- A college's welding or gripper leads run along the outside of a robot's lower arm. This part gives them tie points where they cross the elbow.
- Datum: the centre of a flat seat on the arm; y runs toward the elbow, z outward.
- Four M4 threads at ±23 mm across and ±8 mm along y.
- From y = 18 the surface opens into a round well of 76 mm radius, centred at y = 93. Screw heads in it lie 65 mm below the seat. The well's far rim is about 40 mm below the seat.
- Ties are wanted between y = 50 and y = 95.
- Load: 20 N at any tie, swinging with the arm.
- Splash and dust. 300 a year.

Ties are wanted over an open well, so the part must be a tongue held at one end. One piece of 2 mm DC01 does it, laser-cut, bent once, tumbled and painted.

The foot is 56 × 28 mm with four Ø4.5 holes. The tongue is 30 mm wide. It bends down by 18° at y = 22 and runs on for 92 mm, close to the line from the seat to the far rim, so the leads aren't lifted off the arm.

Three pairs of Ø3.4 holes, 16 mm apart across the tongue, lie 30, 53 and 76 mm from the bend. A 2.5 mm wide tie goes down one hole and up the other.

With 20 N at the last pair, the strip sees 20 × 84 / 20 mm³ = 84 MPa where it leaves the foot, and the tie point moves about 1 mm. The movement is acceptable. But the load swings with the arm, and soft sheet bears only about 120 MPa in alternating bending. Square inner corners between foot and tongue would raise the 84 MPa by half or more, to at least 126 MPa, and the strip could crack there. So both corners have a 6 mm radius, which ends at y = 20, short of the bend; the peak is then about 84 × 1.2 = 101 MPa.

The part in CadQuery (millimetres):

```python
"""Elbow strap."""

import math
import cadquery as cq

CLEAR = {3: 3.4, 4: 4.5, 5: 5.5, 6: 6.6, 8: 9, 10: 11, 12: 13.5}


def polar(r, angle, centre=(0, 0)):
    return centre[0] + r * math.cos(math.radians(angle)), centre[1] + r * math.sin(math.radians(angle))


SHEET, STRAP = 2, 30

ELBOW_STRAP_PITCH = (16, 46)
TONGUE, TONGUE_ANGLE = 92, 18
TONGUE_ROOT = 6  # radius of the inner corners at the foot, where the swinging leads would crack a square one
ELBOW_STRAP_PATH, ELBOW_STRAP_FOOT = [(-13, 1), (22, 1), polar(TONGUE, -TONGUE_ANGLE, (22, 1))], (56, 28, 2)
TONGUE_TIES = [(u, v) for u in (-8, 8) for v in (30, 53, 76)]

# A strip of sheet along a path of (y, z); inside, its bend has a radius of one thickness
start, corner, end = ELBOW_STRAP_PATH
inner, middle, outer = SHEET, 1.5 * SHEET, 2 * SHEET
bend = (corner[0] - middle * math.tan(math.radians(TONGUE_ANGLE / 2)), corner[1] - middle)
across = 90 - TONGUE_ANGLE
halfway = 90 - TONGUE_ANGLE / 2

strip = (
    cq.Workplane("YZ")
    .moveTo(start[0], 0)
    .lineTo(start[0], SHEET)
    .lineTo(*polar(outer, 90, bend))
    .threePointArc(polar(outer, halfway, bend), polar(outer, across, bend))
    .lineTo(*polar(SHEET / 2, across, end))
    .lineTo(*polar(-SHEET / 2, across, end))
    .lineTo(*polar(inner, across, bend))
    .threePointArc(polar(inner, halfway, bend), polar(inner, 90, bend))
    .close()
    .extrude(STRAP / 2, both=True)
)

width, height, radius = ELBOW_STRAP_FOOT
foot = (
    cq.Workplane("XY")
    .box(width, height, SHEET, centered=(True, True, False))
    .edges("|Z")
    .fillet(radius)
)

part = (
    strip.union(foot)
    .edges("|Z")
    .filter(lambda e: abs(abs(e.Center().x) - STRAP / 2) < 0.01)
    .fillet(TONGUE_ROOT)
)

# Clearance holes
strap_screws = (
    cq.Workplane("XY", origin=(0, 0, SHEET / 2))
    .rarray(ELBOW_STRAP_PITCH[1], ELBOW_STRAP_PITCH[0], 2, 2)
    .circle(CLEAR[4] / 2)
    .extrude(SHEET, both=True)
)
tilt = math.radians(TONGUE_ANGLE)
tongue = cq.Plane(origin=(0, *corner), xDir=(1, 0, 0), normal=(0, math.sin(tilt), math.cos(tilt)))
tie_holes = (
    cq.Workplane(tongue)
    .pushPoints(TONGUE_TIES)
    .circle(CLEAR[3] / 2)
    .extrude(SHEET, both=True)
)

result = part.cut(strap_screws).cut(tie_holes)
```
